- Joins a servo's horn to a small camera, so that both turn in step through 95 degrees.
- Holes: one in each, 0.85 across, axes parallel to x and 16.2 apart, both on cranks of 5.5 radius.
- Datum: the camera wall's outer face, x 0. The wall is 1.1 thick, with free space behind it.
- The horn's outer face lies at x -0.3 and it is 1.8 thick; the servo's gears begin at x -2.2.
- A fixed rib at x 1.6 covers the whole sweep once the craft is closed. Before that, the link is pushed in by hand from +x.
- Force: the servo's 15 mN m peak over the shortest lever, 3.5 mm, gives 4.2 N either way.
- 200,000 a year; dry use.

A wire staple needs no fasteners: two square bends make it, and the fixed rib keeps it in. Stainless 304 stays smooth in the holes without plating.

Wire of 0.8 mm leaves 0.05 mm of play in each hole. The worst bending is where the long run meets the horn's leg, 2.2 mm from the middle of the horn's hole: 4.2 x 2.2 / 0.050 mm³ = 185 MPa, below the yield of even soft 304.

The long run lies at x 1, so its outer side is 0.2 mm from the rib. The link can shift by no more than that, and both legs stay engaged. The camera's leg is 3.2 mm and passes right through the wall. The horn's leg is only 2.5 mm and ends 0.7 mm short of the gears; at 3.2 mm it would touch them. The bends have a centreline radius of 1.2 mm. At the camera the bend ends 0.2 mm inside the hole, where the wire strays by less than its play.

The part in build123d (millimetres):

```python
"""Tilt link. A wire staple from the camera's crank hole (y = 0) to the horn; its legs point to -x.
Here x = 0 is the centreline of the long run, which lies at x 1 from the brief's datum, the camera wall's outer face."""

from build123d import *

PIVOT_Y = -39.5
SERVO_Y = -23.3
LINK_D = 0.8
LINK_BEND = 1.2
CAMERA_LEG, HORN_LEG = 3.2, 2.5  # the short leg stays clear of the servo's gears

span = SERVO_Y - PIVOT_Y
with BuildPart() as link:
    with BuildLine() as wire:
        FilletPolyline((-CAMERA_LEG, 0), (0, 0), (0, span), (-HORN_LEG, span), radius=LINK_BEND)
    with BuildSketch(Plane.YZ.offset(-CAMERA_LEG)):
        Circle(LINK_D / 2)
    sweep(path=wire.line)

result = link.part
```
